A screw actuator raises the cutting head of a slope mower by pulling on it, and its rear eye needs a fixed anchor on the chassis. A pair of these parts holds the 12 mm pin on both sides of the eye, which is 27 mm wide. Take the pin's axis as datum: the 4 mm steel floor lies 229 mm below it, with a 40 mm wide chassis rail underneath, centred on the eye. The actuator pulls forward with up to 4 kN, at 3° to 23° above the horizontal as the head moves. Outdoor use; 600 a year.

Half of the 4 kN goes to each side, so one tower takes 2 kN at 229 mm: 458 N m at the floor. A flat plate standing in the plane of the pull is stiff in just that direction.

It is laser-cut from 10 mm S235 as a triangle with a rounded top. The foot is 135 mm long, which gives 458,000 / (10 × 135² / 6) = 15 MPa there. It reaches 94 mm ahead of the pin and 41 mm behind, because the pull tips the tower forward.

The top has a 20 mm radius round a 12.3 mm hole, so 13.8 mm of metal surrounds the pin. Pressure in the hole is 2,000 / (12 × 10) = 17 MPa. Set 28 mm apart, the two plates stand over the side walls of the rail, so the load doesn't bend the floor sheet. They are welded down and coated with the chassis.

CAD program (CadQuery, mm):

```python
"""Anchor tower."""

import math
import cadquery as cq

HEAVY = 10
FLOOR_Z = 172
ANCHOR, ANCHOR_R, ANCHOR_BASE, CLEVIS_D = (109, 401), 20, (15, 150), 12


def polar(r, angle):
    return (r * math.cos(math.radians(angle)), r * math.sin(math.radians(angle)))


def heading(a, b):
    return math.degrees(math.atan2(b[1] - a[1], b[0] - a[0]))


def tower(base, top, r):
    """A plate that stands on the floor, drawn about the hole at its top."""
    left, right = [(x - top[0], FLOOR_Z - top[1]) for x in base]
    # angles at which the two sides touch the round top
    come = heading(right, (0, 0)) - 90 - math.degrees(math.asin(r / math.hypot(*right)))
    go = heading((0, 0), left) - 90 + math.degrees(math.asin(r / math.hypot(*left)))
    return (
        cq.Workplane("XY")
        .moveTo(*left)
        .lineTo(*right)
        .lineTo(*polar(r, come))
        .threePointArc((0, r), polar(r, go))
        .close()
    )


result = (
    tower(ANCHOR_BASE, ANCHOR, ANCHOR_R)
    .extrude(HEAVY)
    .faces(">Z")
    .workplane(origin=(0, 0, 0))
    .hole(CLEVIS_D + 0.3)
)
```
